Back half of a toy robot's head, 100,000 a year. Datum: head centre, in the upright seam; sizes are (across, up).

- Front half: outline of 22.6 mm radius above the centre, fuller below, flat 20 mm out. Its 4.6 mm bosses with 1.8 mm pilots end in the seam at (0, 12.5) and (±10, −9.5).
- Torso: half the neck is yours. It turns 45° each way in a 15.7 mm hole, in a wall 23.2 to 24.8 mm below the centre, on a 14 × 1 mm O-ring. Stops stand 11.1 mm to each side, from 5 mm behind the seam.
- Five 0.7 mm wires pass through the neck.
- A round infrared receiver, 9 mm wide and 7 mm long with a lens of 2 mm radius, looks backwards.
- Pegs of 3 mm lie half in the seam: ears at ±5 up, crown at ±7 across.

A child may pull with 90 N.

Everything here can be pulled straight back from the seam, so this is one ABS moulding with 1.6 mm walls.

The neck is 15.5 mm thick with an 11 mm hole for the wires. Under the O-ring's groove 1.5 mm of wall remains. With the front half it has 59 mm² there, so 90 N gives 1.5 MPa. A 20 mm flange holds it below the torso's wall. A lug 4.2 mm wide reaches 13.5 mm back from the axis and meets the stops at 45°.

The receiver sits in a cup with walls of about 1.2 mm. Its 4.2 mm window flares outwards to widen the view. A boss beside the cup ends level with the receiver's back, so one screw and washer hold it.

Three tubes take the screws from behind. Each reaches 0.8 mm over a boss of the front half and so lines up the halves.

The model, in CadQuery:

```python
"""Rear head."""

import math
import cadquery as cq

WALL, RIB = 1.6, 1.2
DRAFT, BOSS_DRAFT, SHELL_DRAFT = 1.0, 0.6, 2.0  # degrees
PLAY = 0.2
GLUE_GAP = 0.1
CORD_SQUEEZED = 0.85
GROOVE_W = 1.3
NECK_RING = 14
LEAD = 0.3
PILOT_D, PILOT_L, CLEAR_D, BOSS_D = 1.8, 14, 2.4, 4.6
WELL_D, TUBE_D, SPIGOT = 4.7, 7.1, 0.8  # the well that a screw's head sinks into, and the cup that takes the boss
PEG_D = 3
HEAD_Z, HEAD_R, CHEEK_X, JAW_FULLNESS = 236.2, 22.6, 20, 0.74
CROWN_PEG_X = 7
EAR_PEG_Y = 5
NECK_D, NECK_BORE, NECK_FLANGE_D, NECK_FLANGE_Y, NECK_RING_Y = NECK_RING + 2 * CORD_SQUEEZED, 11, 20, -26.8, -23.9
NECK_LUG_R = 13.5
NECK_LUG_W = 4.2
HEAD_SCREWS = [(0, 12.5), (10, -9.5), (-10, -9.5)]
RECEIVER_D, RECEIVER_L, RECEIVER_Z, LENS_R = 9, 7, -20.4, 2  # the infrared receiver looks out of the back of the head
COLLAR_Z = 213


def slope(degrees):
    return math.tan(math.radians(degrees))


def block(width, length, depth, draft, origin):
    """A block centred on its origin that narrows by the draft as it goes down."""
    narrowing = 2 * depth * slope(draft)
    return (
        cq.Workplane("XY", origin=origin)
        .rect(width, length)
        .workplane(offset=-depth)
        .rect(width - narrowing, length - narrowing)
        .loft(ruled=True)
    )


def turned(profile, at=(0, 0)):
    """A solid of revolution about Z from its (radius, depth below the seam) outline."""
    return (
        cq.Workplane("XZ")
        .polyline([(r, -depth) for r, depth in profile])
        .close()
        .revolve(360, (0, 0), (0, 1))
        .rotate((0, 0, 0), (0, 0, 1), 17)
        .translate((*at, 0))
    )


def skull(inset):
    """A ball above the ears, with full cheeks and jaw below them."""
    r, k = HEAD_R - inset, JAW_FULLNESS
    beyond = 10 if inset else 0
    half = (
        cq.Workplane("XY")
        .moveTo(0, r)
        .threePointArc((r * math.cos(math.radians(45)), r * math.sin(math.radians(45))), (r, 0))
        .bezier([(r, 0), (r, -k * r), (k * r, -r), (0, -r)])
        .close()
        .revolve(180 + 2 * beyond, (0, 0), (0, 1))
    )
    return half.rotate((0, 0, 0), (0, 1, 0), -beyond) if beyond else half


def head_form(inset=0.0):
    past = inset / 4  # a room reaches a little past the seam, so that it opens the shell
    cheeks = block(2 * (CHEEK_X - inset), 2 * (40 - inset), 30 + past, DRAFT, (0, 0, past))
    return skull(inset).intersect(cheeks)


def screw_boss(at, tip):
    """The boss that a screw cuts its thread in."""
    r = BOSS_D / 2
    return turned([(0, tip), (r - LEAD, tip), (r, tip + LEAD), (r + 40 * slope(0.5), tip + 40), (0, tip + 40)], at)


def pilot(at, tip):
    skin = math.sqrt(HEAD_R**2 - (math.hypot(*at) + PILOT_D / 2) ** 2)
    top, floor, r = tip - 0.1, min(skin - 1.3, tip + PILOT_L), PILOT_D / 2
    return turned([(0, top), (r, top), (r - (floor - top) * slope(BOSS_DRAFT), floor), (0, floor)], at)


def screw_tube(at):
    """The tube under a screw's head, with a cup for the boss of the other half."""
    cup, r = (BOSS_D + 0.15) / 2, TUBE_D / 2
    return turned([(0, 0), (cup, 0), (cup + 0.1, -SPIGOT), (r, -SPIGOT), (r + 45 * slope(BOSS_DRAFT), 45), (0, 45)], at)


def screw_well(at):
    r = WELL_D / 2
    return turned([(0, -1), (CLEAR_D / 2, -1), (CLEAR_D / 2, WALL), (r, WALL), (r + 45 * slope(BOSS_DRAFT), 45), (0, 45)], at)


def unit_cup(d, back):
    """The cup for a round unit in a rear shell, which ends just short of the unit's back."""
    r, top = (d + GLUE_GAP) / 2 + RIB, back + 0.5
    return turned([(0, top), (r, top), (r + (30 - top) * slope(DRAFT), 30), (0, 30)])


def head_notches():
    """Half holes in the seam: neck, ear pegs and crown pegs."""
    r = (PEG_D + GLUE_GAP) / 2
    ears = [
        cq.Workplane("YZ", origin=(way * (CHEEK_X - 3), y, 0)).circle(r).extrude(way * 4)
        for way in (1, -1)
        for y in (EAR_PEG_Y, -EAR_PEG_Y)
    ]
    crown = [cq.Workplane("XZ", origin=(x, HEAD_R - 5, 0)).circle(r).extrude(-6) for x in (CROWN_PEG_X, -CROWN_PEG_X)]
    start, end = NECK_FLANGE_Y - 1, 4 - HEAD_R
    bore = cq.Workplane("XZ", origin=(0, start, 0)).circle(NECK_BORE / 2).extrude(start - end)
    return [bore, *ears, *crown]


def neck():
    """One half of a flanged stub that lies in the seam along Y."""
    r, flange, rest = (NECK_D - PLAY) / 2, NECK_FLANGE_D / 2, COLLAR_Z + 1.1 - HEAD_Z
    profile = [
        (0, 1 - HEAD_R),
        (flange, 3.2 - HEAD_R),
        (flange, rest + 0.1),
        (r, rest),
        # the groove that takes an O-ring
        (r, NECK_RING_Y + GROOVE_W / 2),
        (NECK_RING / 2, NECK_RING_Y + GROOVE_W / 2),
        (NECK_RING / 2, NECK_RING_Y - GROOVE_W / 2),
        (r, NECK_RING_Y - GROOVE_W / 2),
        (r, NECK_FLANGE_Y + 1.3),
        (flange, NECK_FLANGE_Y + 1.2),
        (flange, NECK_FLANGE_Y),
        (0, NECK_FLANGE_Y - flange * slope(SHELL_DRAFT)),
    ]
    return cq.Workplane("XY").polyline(profile).close().revolve(180, (0, 0), (0, 1))


def make_rear_head():
    stop_lug = block(NECK_LUG_W, 1.2, NECK_LUG_R - NECK_D / 2, BOSS_DRAFT, (0, NECK_FLANGE_Y + 0.6, -NECK_D / 2))
    seat, lens = -RECEIVER_Z, LENS_R + 0.1
    back = seat - RECEIVER_L
    # The screw beside the receiver, whose washer holds it in its cup
    receiver_screw = (-(RECEIVER_D / 2 + BOSS_D / 2 + 0.3), 0)
    window = turned([
        (0, back),
        (RECEIVER_D / 2 + 0.12, back),
        (RECEIVER_D / 2 + 0.05, seat),
        (lens, seat),
        (lens, seat + 0.8),
        (lens + 3.6, seat + 2.8),
        (0, seat + 2.8),
    ])

    part = head_form().union(neck()).union(stop_lug).cut(head_form(WALL))

    # Bosses and ribs, trimmed where they reach the middle of the wall
    beyond = (
        cq.Workplane("XY", origin=(0, 0, -70))
        .box(180, 180, 70, centered=(True, True, False))
        .cut(head_form(WALL / 2))
    )
    features = [*(screw_tube(at) for at in HEAD_SCREWS), unit_cup(RECEIVER_D, back), screw_boss(receiver_screw, back)]
    for feature in features:
        part = part.union(feature.cut(beyond))

    for tool in [*(screw_well(at) for at in HEAD_SCREWS), window, pilot(receiver_screw, back), *head_notches()]:
        part = part.cut(tool)
    return part


result = make_rear_head()
```
